Exhaust gas leaves a scroll vacuum pump through this piece. It also backs up the spring of the exhaust valve and limits the valve's lift. Datum: its shoulder on the pump's head, outward positive, mm.
- Head: M14 x 1.5 down to -10, then a plain 12.5 bore to the valve seat at -15.5. The seat's hole is 5.5.
- Valve head: a disc 2.5 thick with three lugs 4.5 high, at radius 3.8 to 6. Lift 1.5.
- Spring: 6.5 outside, 14 long when fitted, standing on the disc.
- Outlet: female 1/4 NPT, mouth at +27.
- A cover with a 21 hole slides over the outside.
- Up to 64 L/min of air at 0.45 bar above atmosphere.
- Tightened with a spanner; 5,000 a year.

Pressure is low, so aluminium will do. Hexagon bar of 6061-T6 gives the spanner grip, and the rest is turned; black anodising protects it.

The nose ends at -15.5 + 4.5 + 1.5 = -9.5, where the lugs meet it after 1.5 mm of lift. Because the shoulder bottoms on the head, the lift does not depend on how hard the thread is tightened. The spring sits in a 7.5 mm bore that ends at +1, which sets its 14 mm length. The lugs still find a face outside that bore.

A 5.5 mm hole leads on, as wide as the seat's. The pipe thread is 13 mm deep with 3 mm of relief.

The hexagon is 17 mm across flats, 19.6 over corners, and clears the cover by 0.7 mm. An 18 mm one would clear by 0.1. The cost is a thin wall, 1.7 mm, outside the pipe thread at the flats.

CAD program (build123d, mm):

```python
"""Valve housing. Z points outward; the shoulder on the pump's head is at Z = 51."""

from build123d import *

ORIGIN = [(0, 0)]
NPT_4 = 13.62
POST_Z = 51
RUN_OUT = 3
HOUSING_END = 78
HOUSING_AF = 17
SEAT_Z = 35.5
HEAD_T = 2.5
LUG_H = 4.5
LIFT = 1.5
VALVE_THREAD = 14
VALVE_BORE = 12.5
SPRING_L = 14
UNDERCUT_D = 11.8
UNDERCUT_W = 2.5
UNDERCUT_Z = POST_Z - UNDERCUT_W
SPRING_BORE, HOUSING_BORE, SOCKET_L = 7.5, 5.5, 13


def rounds(places, d, start, end, on=Plane.XY, mode=Mode.SUBTRACT):
    """Cuts (or adds) cylinders between two levels of a plane."""
    with Locations(on.offset((start + end) / 2)), Locations(*places):
        Cylinder(d / 2, abs(end - start), mode=mode)


def turned(outline, mode=Mode.ADD):
    with BuildSketch(Plane.XZ) as half:
        Polygon(*[(d / 2, z) for d, z in outline], align=None)
    revolve(half.sketch, Axis.Z, mode=mode)


def hexagon(across, start, end, mode=Mode.ADD):
    with BuildSketch(Plane.XY.offset(start)) as flats:
        RegularPolygon(across / 2, 6, major_radius=False)
    extrude(flats.sketch, end - start, mode=mode)


def valve_nose(seat):
    """The end that stops a valve's lift, as far as the start of its thread."""
    stop = seat + LUG_H + LIFT
    return [(VALVE_BORE - 0.5, stop), (VALVE_BORE - 0.5, stop + 1), (VALVE_THREAD, stop + 2)]


nose = valve_nose(SEAT_Z)
with BuildPart() as housing:
    hexagon(HOUSING_AF, POST_Z, HOUSING_END)
    turned([(0, nose[0][1]), *nose, (VALVE_THREAD, UNDERCUT_Z), (UNDERCUT_D, UNDERCUT_Z), (UNDERCUT_D, POST_Z), (0, POST_Z)])
    rounds(ORIGIN, HOUSING_BORE, SEAT_Z, HOUSING_END)
    rounds(ORIGIN, SPRING_BORE, SEAT_Z, SEAT_Z + HEAD_T + SPRING_L)
    rounds(ORIGIN, NPT_4, HOUSING_END - SOCKET_L - RUN_OUT, HOUSING_END)  # exhaust port: female 1/4 NPT and its relief

result = housing.part
```
